Inside a sealed camera housing, a pair of these supports carries a shelf above the power electronics. The shelf's underside is 58 mm above the floor plate's top. Each support stands in a groove in the floor plate, 10.4 mm wide, 3 mm deep and straight for 110 mm. At the top, M5 × 30 screws come down through a 1 mm washer and the 10 mm shelf, 46 mm to one side of the groove's middle and 37 mm to the other. A 1.3 kg camera stands on the shelf, and a knock may push it with 51 N from any side. The floor plate is acrylic. The air is dry and warm; 24 pieces a year.

Acrylic sheet 10 mm thick suits the groove and cements to the floor plate. The blank is a plain rectangle of 110 × 61 mm: 58 mm of clear height and 3 mm in the groove, where 0.2 mm a side is left for cement.

Sideways is the weak direction. If each support takes half of the 51 N at the shelf, the moment at the foot is 25.5 × 58 = 1,480 N mm. Over a section of 110 × 10 mm that is 0.8 MPa, so no brace is needed, and the room between the supports stays free for the board.

The two M5 holes are tapped straight into the top edge, with 2.5 mm of acrylic on either side of the thread. The screws reach 19 mm in, so the thread is 22 mm deep; that length makes up for the soft material. A jig holds the sheet on edge for drilling.

The part in build123d (millimetres):

```python
"""Upright, drawn lying flat: x runs along the groove from its middle, and y is the height from the foot, 3 mm below the floor plate's top."""

from build123d import *

PITCH = {2: 0.4, 2.5: 0.45, 3: 0.5, 4: 0.7, 5: 0.8}
LOWER_T = 12
SPACER_T = 12
UPPER_T = 25
UPPER_Z = LOWER_T + SPACER_T
UPPER_TOP = UPPER_Z + UPPER_T
FLOOR_T = 15
FLOOR_TOP = UPPER_TOP + FLOOR_T
SHEET_T = 10
UPRIGHT_L = 110
HOUSING_DEPTH = 3
SHELF_Z = 122
UPRIGHT_H = SHELF_Z - FLOOR_TOP + HOUSING_DEPTH
SHELF_SCREW_X, SHELF_TAP_DEPTH = (-46, 37), 22


def drilled(d, depth):
    """A blind hole with a 118 degree point, from the origin down."""
    with BuildPart() as hole:
        with BuildSketch(Plane.XZ):
            Polygon((0, 0), (0, -depth - 0.3 * d), (d / 2, -depth), (d / 2, 0), align=None)
        revolve(axis=Axis.Z)
    return hole.part


def tapped(d, depth, drill_depth):
    """A blind tapped hole over its core drilling, from the origin down."""
    with BuildPart() as hole:
        add(drilled(d - PITCH[d], drill_depth))
        Cylinder(d / 2, depth, align=(Align.CENTER, Align.CENTER, Align.MAX))
    return hole.part


def upright_outline():
    with BuildSketch() as outline:
        Rectangle(UPRIGHT_L, UPRIGHT_H, align=(Align.CENTER, Align.MIN))
    return outline.sketch


with BuildPart() as upright:
    extrude(upright_outline(), SHEET_T)
    with Locations(*[Pos(x, UPRIGHT_H, SHEET_T / 2) * Rot(-90, 0, 0) for x in SHELF_SCREW_X]):
        add(tapped(5, SHELF_TAP_DEPTH, SHELF_TAP_DEPTH + 3), mode=Mode.SUBTRACT)

result = upright.part
```
